Needed: 8,000 a year of the upper leg for wafer tweezers. It springs open by itself and, when pinched, presses the rim of a 100 mm wafer onto a paddle on the lower leg.

Measure x from the heel's end and z from the plane where the legs meet, positive towards this leg.

- Heel: flat on the lower leg at z = 0, x = 0 to 18, joined there.
- Lower leg: leans away at 2.9° from x = 18 to 96. Its head lies at z = −4.15, then drops at x = 120.8 to 121.3 to the paddle.
- Paddle: z = −6.75 at x = 125, 12 mm wide, ends at x = 127, leans 0.7° open towards the tip.
- Open gap at x = 125: 7.1 mm. Wafer: 0.525 mm thick.
- Contact on the wafer: 25 mm² at most, spread over the paddle's width.
- Closing: 3.3 mm at the tip for 4 N or less at x = 60.
- Gloved pinch at x = 40 to 80: up to 70 N, without set.
- Liquids: water, isopropanol, acetone.

Contact area shapes the tip. A plain sole across the 12 mm paddle would touch about 37 mm². Three slots, 1.86 mm wide and 3.5 mm long, leave four feet of 1.6 mm that touch 20 mm² and still span the full width.

The head steps inward 3.8 mm, which puts the soles at z = 0.35 for the 7.1 mm gap. That is 1.2 mm more than the paddle's own drop, so the jaws meet before the heads do. The step's foot is at x = 123.1, clear of the lower leg's riser. The soles lean 0.7° to match the paddle.

Quarter-hard 316L suits the liquids and yields at 515 MPa, where annealed strip would stay bent after a hard pinch. The leg is stamped and ground in the flat to 0.7 mm at the spring and about 1.5 mm at the grip, then formed. Grooves are coined across the grip. The punch that trims the tip also cuts the slots, so the feet are formed as one plane first.

CAD program (build123d, mm):

```python
"""Finger leg."""

from math import copysign, radians, tan
from build123d import *

LENGTH = 127
HEAD_W = 11.98
HEAD_X = 117.5
CORNERS = [(0, 5.5, 5), (32, 4.3, 250), (65, 4.7, 200), (92, 2.45, 150),
           (113.2, 3.05, 14), (HEAD_X, HEAD_W / 2, 1)]
GRIP_T = 1.5
SPRING_T = 0.7
HEAD_T = 0.5
RELIEF = 0.3  # off the inner face of heel and spring
HEEL_X = 18  # the legs part here
RAMP_X = (33, 39.5)  # from spring to grip; only a hard pinch makes the grips meet, which spares the springs
SHOULDER_X, SHOULDER_H = 52, 0.05  # the ground inner face ends here
TAPER_X = 96  # the neck thins from here to the head, equally on both faces
LEAN, LEAN_R = 2.9, 40  # a leg is bent outward at the heel, and back by as much at the taper
GRIP_Z = GRIP_T - RELIEF
TAPER = (GRIP_T - HEAD_T) / 2
INNER = [(0, 0), (RAMP_X[0], 0), (RAMP_X[1], SHOULDER_H - RELIEF), (SHOULDER_X, SHOULDER_H - RELIEF),
         (SHOULDER_X, -RELIEF), (TAPER_X, -RELIEF), (HEAD_X, TAPER - RELIEF)]
OUTER = [(0, SPRING_T), (RAMP_X[0], SPRING_T), (RAMP_X[1], GRIP_Z), (TAPER_X, GRIP_Z), (HEAD_X, GRIP_Z - TAPER)]
GROOVES, GROOVE_X, GROOVE_PITCH = 39, 40.3, 1.05
GROOVE_R, GROOVE_DEPTH = 0.35, 0.2
BEVEL = [(32, 0.7), (44, 0.7), (54, 0.75), (65, 0.7), (76, 0.7), (86, 0.65), (95, 0.8),
         (103, 1.05), (108, 0.95), (111, 0.75), (114, 0.4), (116.5, -0.1)]
BEVEL_ANGLE = 28
STEP_ANGLE = 80
BEND_R = HEAD_T
JAW_LEAN = 0.7  # the toes touch first, and the soles come flat under a carrying grip
FINGERS, FINGER_W, FINGER_R = 4, 1.6, 0.8
FINGER_BEND_X, FINGER_STEP = 122.4, 3.8
FINGER_PITCH = (HEAD_W - FINGER_W) / (FINGERS - 1)
SLOT_W = FINGER_PITCH - FINGER_W
SLOT_L, SLOT_R = 3.5, 0.3  # the slots end at the foot of the step
SEAT_X = LENGTH - 2  # where the feet bear on the wafer


def slope(angle):
    return tan(radians(angle))


def rise(x):
    """How far the two bends carry the leg outward."""
    return (min(max(x, HEEL_X), TAPER_X) - HEEL_X) * slope(LEAN)


def outer_z(x):
    """Height of the outer face of grip and neck."""
    return rise(x) + GRIP_Z - TAPER * max(0, x - TAPER_X) / (HEAD_X - TAPER_X)


HEAD_Z = rise(HEAD_X) + TAPER - RELIEF  # the head's inner face


def jaw_z(x, step):
    """Height of a jaw's gripping face."""
    return HEAD_Z + step + (x - SEAT_X) * slope(JAW_LEAN)


def outline(length, tip_r):
    """Corners all round a leg, as (x, y, radius)."""
    half = [*CORNERS, (length, HEAD_W / 2, tip_r)]
    return [(x, -y, r) for x, y, r in half] + half[::-1]


def rounded(corners):
    """A polygon with its own radius at each corner."""
    with BuildSketch() as shape:
        Polygon(*[(x, y) for x, y, _ in corners], align=None)
        for x, y, r in corners:
            if r:
                fillet(shape.vertices().sort_by_distance((x, y, 0))[0], r)
    return shape.sketch


def bent(face):
    """Corners of a leg's face after its two bends, as (x, z, radius)."""
    heel, *rest = face
    return [(x, z + rise(x), LEAN_R if x in (HEEL_X, TAPER_X) else 0) for x, z in (heel, (HEEL_X, heel[1]), *rest)]


def section(bend_x, step, end=LENGTH):
    """A leg from the side. Its jaw steps outward at bend_x, or inward if step is negative."""
    foot_x = bend_x + abs(step) / slope(STEP_ANGLE)
    shift = copysign(HEAD_T * slope(STEP_ANGLE / 2), step)
    r1, r2 = (BEND_R + HEAD_T, BEND_R) if step > 0 else (BEND_R, BEND_R + HEAD_T)
    inner = [*bent(INNER), (bend_x, HEAD_Z, r1),
             (foot_x, jaw_z(foot_x, step), r2), (end, jaw_z(end, step), 0)]
    outer = [*bent(OUTER), (bend_x - shift, HEAD_Z + HEAD_T, r2),
             (foot_x - shift, jaw_z(foot_x - shift, step) + HEAD_T, r1),
             (end, jaw_z(end, step) + HEAD_T, 0)]
    return Plane.XZ * rounded(inner + outer[::-1])


def grooves():
    """The ribs that coin the grip."""
    places = [GROOVE_X + i * GROOVE_PITCH for i in range(GROOVES)]
    with BuildPart() as ribs:
        with BuildSketch(Plane.XZ):
            with Locations(*[(x, outer_z(x) + GROOVE_R - GROOVE_DEPTH) for x in places]):
                Circle(GROOVE_R)
        extrude(amount=HEAD_W / 2, both=True)
    return ribs.part


def bevels():
    """The two wedges that ease the outer edges."""
    rim = rounded(outline(LENGTH, 0)).wire()
    fall = slope(BEVEL_ANGLE)
    with BuildPart() as wedges:
        for x, width in BEVEL:
            edge_y = max(point.Y for point in rim.intersect(Plane.YZ.offset(x)))
            with BuildSketch(Plane.YZ.offset(x)):
                with Locations((edge_y, outer_z(x) - width * fall)):
                    Polygon((0.2, -0.2 * fall), (0.2, 2 * fall), (-2, 2 * fall), align=None)
        loft()
        mirror(about=Plane.XZ)
    return wedges.part


def leg(bend_x, step, tip_r):
    """Heel, spring, grooved grip, bevelled neck and stepped jaw."""
    side, plan = section(bend_x, step), rounded(outline(LENGTH, tip_r))
    coined = [bevels(), grooves()]
    with BuildPart() as body:
        extrude(side, amount=HEAD_W, both=True)
        extrude(plan, amount=HEAD_W, both=True, mode=Mode.INTERSECT)
        for feature in coined:
            add(feature, mode=Mode.SUBTRACT)
    return body.part


body = leg(FINGER_BEND_X, -FINGER_STEP, FINGER_R)
with BuildPart() as finger_leg:
    add(body)
    with BuildSketch():
        with Locations((LENGTH, 0)), GridLocations(0, FINGER_PITCH, 1, FINGERS - 1):
            RectangleRounded(2 * SLOT_L, SLOT_W, SLOT_R)
    extrude(amount=HEAD_W, both=True, mode=Mode.SUBTRACT)

result = finger_leg.part
```
